The liquid tank of a spraying drone is drained and fed to its pump through a threaded outlet, which is to be fixed for good in its floor. The floor is polyethylene, 2.5 mm thick, with a sawn hole of 44 mm. A screw cap carries the hose: its thread has 5 mm pitch, 44.8 mm over the crests and 48.8 mm in the groove, and its skirt is 19.5 mm deep inside. A 2 mm rubber ring in the cap, squeezed to 1.7 mm, seals on the outlet's end. A basket strainer, 38.4 mm across, is put in from below and stands up into the tank; the cap's ring holds its conical 45° rim of 41 mm in the outlet's mouth. Farm chemicals are inside; 3,000 are needed a year.

For a joint that never opens, welding is tighter against chemicals than any seal, and it needs the tank's own material. So the neck is polyethylene, moulded by itself for an exact thread, and spin-welded to the floor.

A flange 54 mm across and 2.4 mm thick gives a weld face 5 mm wide round the hole. A pilot, 43.8 mm across and as long as the floor is thick, keeps the neck central while it spins.

The neck stands 21 mm out of the floor. With the ring squeezed, the cap's skirt then ends 0.8 mm short of the flange, so the cap tightens on the ring. Two turns of thread, 48 mm across, leave 0.4 mm of play on the radius.

The wall thins by draft from 2.5 mm near the mouth to about 2 mm at the pilot's end. At the mouth a 1 mm countersink takes the strainer's rim flush and leaves a land 1.5 mm wide for the ring. The mould parts through the axis to free the thread, with a slide from each end for the bore.

CAD program (FreeCAD, mm):

```python
"""Sump neck, drawn upside down: z = 0 is its mouth, and the underside of the tank's floor is at z = -21."""

import math
import FreeCAD as App
import Part
from FreeCAD import Vector

DRAFT = 0.6
THREAD_FLANK = 30
SLIP = 0.2
TANK_WALL = 2.5
TANK_FLOOR = -160
NECK_FLANGE = (5, 2.4)      # width and thickness: the threaded necks are moulded by themselves and spin-welded to the tank
SUMP_END = -181
SUMP_THREAD = (44, 5, 2)
SUMP_START = -15.5
SEAL_T = 2
CAP_STAND = SEAL_T - 0.3        # a cap's floor over its neck, with the seal squeezed
NECK_LAND = 1.5                 # the rim that seals, outside the countersink in which the strainer's rim sits


def lean(height, angle=DRAFT):
    """How far a drafted wall of this height leans in."""
    return abs(height) * math.tan(math.radians(angle))


def outline(profile):
    """A closed wire through the points (radius, height) in the XZ plane."""
    points = [Vector(r, 0, h) for r, h in profile]
    return Part.makePolygon(points + points[:1])


def spun(profile):
    """A profile (radius, height) revolved about the Z axis."""
    return Part.Face(outline(profile)).revolve(Vector(0, 0, 0), Vector(0, 0, 1), 360)


def half_width(thread, height):
    """Half the width of a thread's ridge at a height over its core."""
    _, pitch, depth = thread
    return pitch / 4 - (height - depth / 2) * lean(1, THREAD_FLANK)


def ridge(thread, start, first, last, foot=0.3):
    """A right-hand trapezoidal ridge between two angles, its middle at the height start where the angle is 0."""
    core, pitch, depth = thread
    flank = [(core / 2 + h, half_width(thread, h)) for h in (-foot, depth)]
    section = outline(flank + [(r, -w) for r, w in reversed(flank)])
    count = math.ceil((last - first) / 180)
    arc = (last - first) / count
    length = Part.makeHelix(pitch, pitch * arc / 360, core / 2)
    path = []
    for a in (k * arc for k in range(count)):
        turn = length.rotated(Vector(0, 0, 0), Vector(0, 0, 1), a)
        path += turn.translated(Vector(0, 0, pitch * a / 360)).Edges
    solid = Part.Wire(path).makePipeShell([section], True, True)
    solid = solid.rotated(Vector(0, 0, 0), Vector(0, 0, 1), first)
    return solid.translated(Vector(0, 0, start + pitch * first / 360))


SUMP_L = TANK_FLOOR - SUMP_END


def neck_bore(d, length):
    """Drafted from the countersink in which the strainer's rim sits."""
    r, lip, end = d / 2 - TANK_WALL, d / 2 - NECK_LAND, -length - TANK_WALL
    return spun([(0, 0), (lip, 0), (r, r - lip), (r + lean(end), end), (0, end)])


thread = SUMP_THREAD
start = SUMP_START
length = SUMP_L

r, (width, t) = thread[0] / 2, NECK_FLANGE
pilot, end = r - SLIP / 2, -length - TANK_WALL
neck = spun([
    (0, 0),
    (r, 0),
    (r, t - length),
    (r + width, t - length - lean(width, 6)),
    (r + width, -length),
    (pilot, -length),
    (pilot - lean(TANK_WALL, 3), end),
    (0, end),
])
neck = neck.fuse(ridge(thread, start + CAP_STAND, 30, 750))
neck = neck.cut(neck_bore(2 * r, length))

result = neck
Part.show(result)
```
